Please design one of the two running rails for a 1,600 mm length of ceiling track, 300 a year. I measure outward from the track's centreline and down from the running surface. Lengths along the rail count from its right-hand end, as seen from the centreline.

- Wheels run 95 to 125 mm out. Guide rollers press on a vertical face 90 mm out, 3 to 21 mm down.
- Two ceiling yokes stand on top, 138 to 160 mm out. Their M6 threads lie 146 mm out, at 397, 413, 1,497 and 1,513 mm along.
- A cable holder's upright, 3 mm thick, stands 92 to 95 mm out and ends 24.5 mm down. Its foot belongs to a stack 71 to 79 mm down, with M4 screws 118 mm out at 60, 430, 800, 1,170 and 1,540 mm.
- A cover starts 136.5 mm out and 27 mm down.

The opposite rail, mirrored but of the same stock, may carry 1,150 N on two wheels.

All working faces run the full length, so the rail is an aluminium 6063-T6 extrusion, sawn and drilled. Turned end for end, the same section makes the opposite rail, and one die serves both.

The wheels' line lies 110 mm out and the yoke screws 146 mm out. The heaviest load therefore twists the opposite rail with 1,150 × 0.036 = 41 N m. A closed box under the head takes this; an open section would twist far more. The box is 41 mm wide, reaches 71 mm down and has 4 mm sides. Its deck is 6 mm thick. The 7 mm sole gives the M4 screws ten turns of thread.

The outer flange is 18 mm thick. Counterbores 7 mm deep in its underside sink the 6 mm heads of the yoke screws. Beside the box, a groove 3.2 mm wide and 3 mm deep takes the holder's upright.

The model, in CadQuery:

```python
"""Near rail."""

import cadquery as cq


def both(size):
    return (-size, size)


def in_a_row(count, pitch):
    return [(k - (count - 1) / 2) * pitch for k in range(count)]


CLEAR = {3: 3.4, 4: 4.5, 5: 5.5, 6: 6.6}
TRACK_START = -400
TRACK_L = 1600
RAIL_IN = 90
RAIL_OUT = 160
RAIL_H = 27
RAIL_LIP = 18
RAIL_STEP = 140
YOKE_XS = (5, 1105)
YOKE_SCREW_X = 8
YOKE_SCREW_Y = 146
FEEDER_LOW, FEEDER_WALL, FEEDER_GUARD_T, FEEDER_SCREW_Y = -79, 2.5, 3, 118
RAIL_BOX, RAIL_WALL, RAIL_DECK, RAIL_SOLE = (95, 136), 4, 6, 7  # the box under the rail's head
RAIL_FOOT, HOLDER_BACK, HOLDER_GROOVE = FEEDER_LOW + FEEDER_GUARD_T + 2 * FEEDER_WALL, 92, 3
FEEDER_SCREW_XS = [TRACK_L / 2 + x for x in in_a_row(5, 370)]

(inner, outer), groove = RAIL_BOX, HOLDER_GROOVE - RAIL_H
yoke_holes = [(x - TRACK_START + dx, YOKE_SCREW_Y) for x in YOKE_XS for dx in both(YOKE_SCREW_X)]
feeder_holes = [(x, FEEDER_SCREW_Y) for x in FEEDER_SCREW_XS]

profile = [
    (RAIL_IN, 0),
    (RAIL_OUT, 0),
    (RAIL_OUT, -RAIL_LIP),
    (RAIL_STEP, -RAIL_LIP),
    (RAIL_STEP, -RAIL_H),
    (outer, -RAIL_H),
    (outer, RAIL_FOOT),
    (inner, RAIL_FOOT),
    (inner, groove),
    (HOLDER_BACK - 0.2, groove),
    (HOLDER_BACK - 0.2, -RAIL_H),
    (RAIL_IN, -RAIL_H),
]
rounded = [profile[i] for i in (0, 1, 2, 4, 6, 7, 11)]


def is_rounded(edge):
    centre = edge.Center()
    return (round(centre.y, 3), round(centre.z, 3)) in rounded


rail = (
    cq.Workplane("YZ")
    .polyline(profile)
    .close()
    .extrude(TRACK_L)
    .edges("|X")
    .filter(is_rounded)
    .fillet(1)
)

# the hollow of the box
low, high = RAIL_FOOT + RAIL_SOLE, -RAIL_DECK
hollow = (
    cq.Workplane("YZ")
    .center((inner + outer) / 2, (low + high) / 2)
    .rect(outer - inner - 2 * RAIL_WALL, high - low)
    .extrude(TRACK_L)
    .edges("|X")
    .fillet(3)
)
rail = rail.cut(hollow)

# yoke screws, counterbored from under the lip
rail = (
    rail.copyWorkplane(cq.Workplane("XY", origin=(0, 0, -RAIL_LIP)))
    .pushPoints(yoke_holes)
    .circle(CLEAR[6] / 2)
    .cutBlind(RAIL_LIP)
    .copyWorkplane(cq.Workplane("XY", origin=(0, 0, -RAIL_LIP)))
    .pushPoints(yoke_holes)
    .circle(11 / 2)
    .cutBlind(7)
)

# feeder screws, through the sole
rail = (
    rail.copyWorkplane(cq.Workplane("XY", origin=(0, 0, RAIL_FOOT)))
    .pushPoints(feeder_holes)
    .circle(4 / 2)
    .cutBlind(RAIL_SOLE)
)

result = rail.mirror("XZ")
```
